- Leads reagent from a bottle-top pump's cock to the jet.
- Datum: pump axis and bottle rim. It starts horizontally at the bottom of a 5.1 mm socket, 6 mm deep, 54 mm from the axis and 32 mm above the rim. It ends pointing down, 147 mm out and 8 mm below the rim.
- A ferrule of 4.9 mm bore and a nut slide on at the start and reach to 67.5 mm out.
- A nozzle tip with a 3.2 mm shank is pressed into the end. A cap grips the outside there, so the tube must be straight from 1.3 mm above the rim downward.
- A separate arm, shaped to follow the tube, takes the side loads.
- Flow: 10 ml in 4 s. Pressure: 2 bar at worst. The tube's contents are missing from the first dose, so keep them small.
- Water, ethanol, bleach, dilute acids; 8,000 a year.

Two ends at right angles need only one bend: 67 mm straight, a quarter turn at 26 mm radius, and 14 mm straight down. The tube is FEP, which resists the liquids; it is extruded, cut and bent warm. A single piece has no joint between cock and jet.

The bore is 3 mm. Over 122 mm it holds 0.86 ml, which the first dose lacks. A 4 mm bore would hold 1.5 ml. Flow doesn't ask for more: 2.5 ml/s through 7.1 mm² is only 0.35 m/s. The tip's 3.2 mm shank is tight in this bore.

With 1 mm of wall the outside is 5 mm, which suits socket and ferrule. At 2 bar the wall carries 0.2 × 1.5 / 1 = 0.3 MPa.

At 26 mm radius the outer side stretches by 2.5 / 26, about 10 %. The bend ends 6 mm above the rim, so the cap meets only straight tube.

The part in OpenSCAD (millimetres):

```openscad
// Discharge tube. Origin at its start, in the socket; -Z here points outward from the pump axis, +X down.
// OUTLET_Z and TIP_Z are heights above the bench, with the bottle's rim at 171.

$fn = 192;

OUTLET_Z = 203;
SPOUT_X = -54;
SPOUT_TUBE = [5, 1];
NOZZLE_X = -147;
BEND_R = 26;
TIP_Z = 158;
TIP_CONE = 5;
SPOUT_PATH = [SPOUT_X - NOZZLE_X - BEND_R, BEND_R, 90, OUTLET_Z - BEND_R - TIP_Z - TIP_CONE];
eps = 0.01;

// Solid rod along the path, longer by extra at both ends.
module bent_rod(d, feed, radius, angle, tail, extra = 0) {
    translate([0, 0, -feed - eps])
        cylinder(d = d, h = feed + eps + extra);
    translate([radius, 0, -feed])
        rotate([90, 0, 0])
            rotate([0, 0, 180]) {
                rotate_extrude(angle = angle)
                    translate([radius, 0])
                        circle(d = d);
                rotate([0, 0, angle])
                    translate([radius, -eps, 0])
                        rotate([-90, 0, 0])
                            cylinder(d = d, h = tail + eps + extra);
            }
}

// Runs down Z, then bends toward +X.
module bent_tube(d, wall, feed, radius, angle, tail) {
    difference() {
        bent_rod(d, feed, radius, angle, tail);
        bent_rod(d - 2 * wall, feed, radius, angle, tail, extra = 1);
    }
}

bent_tube(SPOUT_TUBE[0], SPOUT_TUBE[1],
          SPOUT_PATH[0], SPOUT_PATH[1], SPOUT_PATH[2], SPOUT_PATH[3]);
```
